The swing arms of a tracked robot turn on greased bushes, each in a round hub. The outer end of the hub is open and needs a cover that keeps out thrown mud, stones and water from fire hoses. It comes off for service, with ordinary hand tools.

Datum is the hub's axis and its outer end face. That face is a flat ring from 50 to 82 mm diameter, with four M4 threads 10 mm deep on a 68 mm circle. The fixed pivot pin and its clip stay 2 mm or more below the face, and must not be touched when the arm swings. The cover turns with the hub and carries no load except knocks. Screw heads must not stand out, since debris would catch on them. We need 1,600 a year.

A flat disc does the job against mud and stones, and a bead of sealant under it keeps out water. The pin already lies 2 mm below the hub's face, so the cap needs no hollow and can be laser cut from sheet.

Mild steel S235, painted, stands up to stones. It is 4 mm thick because of the screws: a countersunk M4 head takes 2.5 mm, which leaves 1.5 mm of steel under it. In 3 mm sheet only half a millimetre would remain.

Four 4.5 mm holes on the 68 mm circle are countersunk, so the heads lie flush. The disc is 86 mm across and covers the hub's 82 mm face with a 2 mm overhang. Both faces are flat, and the cap has no inside to face the wrong way, apart from the countersinks.

Painted sheet straight on the hub's face would not seal the joint: a fire hose can drive water through the gap to the bushes. The cap is therefore fitted on a closed 2 mm bead of non-setting sealant, laid on the hub's face on a 57 mm circle. There it lies between the 50 mm opening and the screws, so it also stops water that comes in past the screws. It must be laid afresh each time the cap has been off.

CAD program (CadQuery, mm):

```python
"""Pivot cap."""

import cadquery as cq

CAP_T = 4
PIVOT_CAP_PCD = 68

diameter = 86
pcd = PIVOT_CAP_PCD
size = 4  # ISO 10642 screws

# fitted on a closed bead of non-setting sealant, inside the screws
cap = (
    cq.Workplane("XY")
    .circle(diameter / 2)
    .extrude(CAP_T)
    .faces(">Z")
    .workplane()
    .polarArray(pcd / 2, 0, 360, 4)
    .cskHole(4.5, 2 * 1.12 * size, 90)
)

result = cap
```
